Inside the bell-shaped rotor of a vacuum pump, this post holds the fixed magnets and motor and leads up to 250 W into a cooled base; 400 a year. From the base's floor as zero, it stands in a 104 mm well, free to 6 mm down, over six M5 threads on a 118 mm circle, and stays within 132 mm across. Steel cores of 84.09 mm, lined up by a 3 mm key, lie in a stack from -2 to 132 mm, with the motor centred at 65 mm, and must stay tight to 110 °C; a 52 × 7 mm bearing under a retainer with three M3 screws on a 62 mm circle ends at 144 mm; an axial magnet hangs below on three M5 screws on a 94 mm circle. The rotor's bore is 104 mm from 110 to 137 mm, then narrows to 80 mm at 149 mm, and a magnet at 108 mm pulls sideways with 107 N.

Heat decides the material. If all 250 W entered at the motor, 65 mm up, the drop to the floor would be 250 × 0.065 / (167 × 0.00231) = 42 K in 6061-T6, and about ten times that in stainless steel. The column is turned, slotted for the key, then drilled and tapped. The keyway ends at 130 mm, 2 mm short of the bore's end, and in solid metal there the slotting tool would have no run-out. So a groove 88 mm across, turned before the slotting, widens the bore from 128 to 132 mm. It is 0.4 mm deeper than the keyway, and lies above the cores, which end at 117 mm. It leaves 6 mm of wall, and 6 / √2 = 4.2 mm between its upper corner and the cone outside.

It is 100 mm outside, 2 mm clear of the rotor, and a cone at the top follows the rotor's. The 84 mm bore is 0.045 mm tighter on the radius than the cores. Heated to 140 °C it grows by 0.12 mm and drops over them. The grip stresses the 8 mm wall to about 0.045 / 42 × 69,000 = 74 MPa, or 92 behind the keyway, well below yield.

The magnet's pull bends it by 107 × 108³ / (3 × 69,000 × 2.46e6) = 0.0003 mm.

A 130 mm flange, 10 mm thick, takes the base screws. The foot below it centres in the well, and its wall is thick enough there for the axial magnet's M5 threads.

The part in FreeCAD (millimetres):

```python
"""Column. z = 0 is the ground under the pump; the base's floor, the brief's zero, is at z = 92."""

from math import radians, tan
import FreeCAD as App
import Part
from FreeCAD import Vector

METRIC = {3: (0.5, 5.5, 2.5, 3.4), 4: (0.7, 7, 3, 4.5), 5: (0.8, 8.5, 4, 5.5), 6: (1, 10, 5, 6.6), 8: (1.25, 13, 6, 9)}
close_slip = 0.025
slip = 0.05
edge = 0.8
floor_z = 92
well_r = 52
column_r, column_top_z, column_foot_z, column_flange_r, column_flange_t = 50, 236, 86, 65, 10
column_screws = (59, 6, 0)
core_r = 42
sensor_h, short_sleeve_h, core_h, long_sleeve_h, motor_h, motor_z = 8, 7, 18, 20, 28, 143
long_sleeve_z = (motor_z + motor_h, motor_z - long_sleeve_h)
core_z = (long_sleeve_z[0] + long_sleeve_h, long_sleeve_z[1] - core_h)
short_sleeve_z = (core_z[0] + core_h, core_z[1] - short_sleeve_h)
sensor_z = (short_sleeve_z[0] + short_sleeve_h, short_sleeve_z[1] - sensor_h)
key_w, key_l = 3, 130  # the key lines up the cores
runout_r, runout_h = 44, 4  # groove at the bore's end, where the keyway's slotting tool runs out
upper_bearing = (20, 26)
bearing_h = 7
upper_retainer = (24.5, 37, (31, 3, 0))
cup_screws = (47, 3, 30)


def turned(section):
    points = [Vector(r, 0, z) for r, z in section]
    face = Part.Face(Part.makePolygon(points + points[:1]))
    return face.revolve(Vector(0, 0, 0), Vector(0, 0, 1), 360)


def tapped(d, depth):
    """The room of a blind tapped hole below z = 0, drilled three pitches past its thread."""
    pitch = METRIC[d][0]
    core, drilled = (d - pitch) / 2, depth + 3 * pitch
    return turned([(0, 0), (d / 2, 0), (d / 2, -depth), (core, -depth), (core, -drilled), (0, -drilled - core * tan(radians(20)))])


def polar(shape, z, radius, count, start):
    """Copies of a shape spaced evenly on a circle at height z."""
    first = shape.translated(Vector(radius, 0, z))
    return [first.rotated(Vector(0, 0, 0), Vector(0, 0, 1), start + i * 360 / count) for i in range(count)]


thread_depth = {3: 6, 4: 8.5, 5: 11.5, 6: 12, 8: 12}
column_flange_z, column_bore_z = floor_z + column_flange_t, sensor_z[0] + sensor_h
column_outside = [(well_r - edge, column_foot_z), (well_r - close_slip, column_foot_z + edge), (well_r - close_slip, floor_z),
                  (column_flange_r, floor_z), (column_flange_r, column_flange_z), (column_r, column_flange_z),
                  (column_r, column_top_z - 12), (column_r - 12, column_top_z)]
column_inside = [(core_r + 0.5, column_foot_z), (core_r, column_foot_z + 1), (core_r, column_bore_z - runout_h),
                 (runout_r, column_bore_z - runout_h), (runout_r, column_bore_z), (upper_retainer[0], column_bore_z),
                 (upper_retainer[0], column_top_z - bearing_h), (upper_bearing[1], column_top_z - bearing_h), (upper_bearing[1], column_top_z)]
keyway_w, keyway_z = key_w + 2 * slip, sensor_z[1] + key_l + 2


def keyway(height):
    return Part.makeBox(keyway_w, keyway_w, height, Vector(core_r - keyway_w / 2, -keyway_w / 2, 0))


column = turned(column_outside + column_inside[::-1])
column = column.cut(keyway(keyway_z))
screw_hole = Part.makeCylinder(METRIC[5][3] / 2, column_flange_t, Vector(0, 0, -column_flange_t))
column = column.cut(polar(screw_hole, column_flange_z, *column_screws))
column = column.cut(polar(tapped(3, thread_depth[3]), column_top_z, *upper_retainer[2]))
cup_hole = tapped(5, thread_depth[5]).rotated(Vector(0, 0, 0), Vector(1, 0, 0), 180)
column = column.cut(polar(cup_hole, column_foot_z, *cup_screws))

result = column
Part.show(result)
```
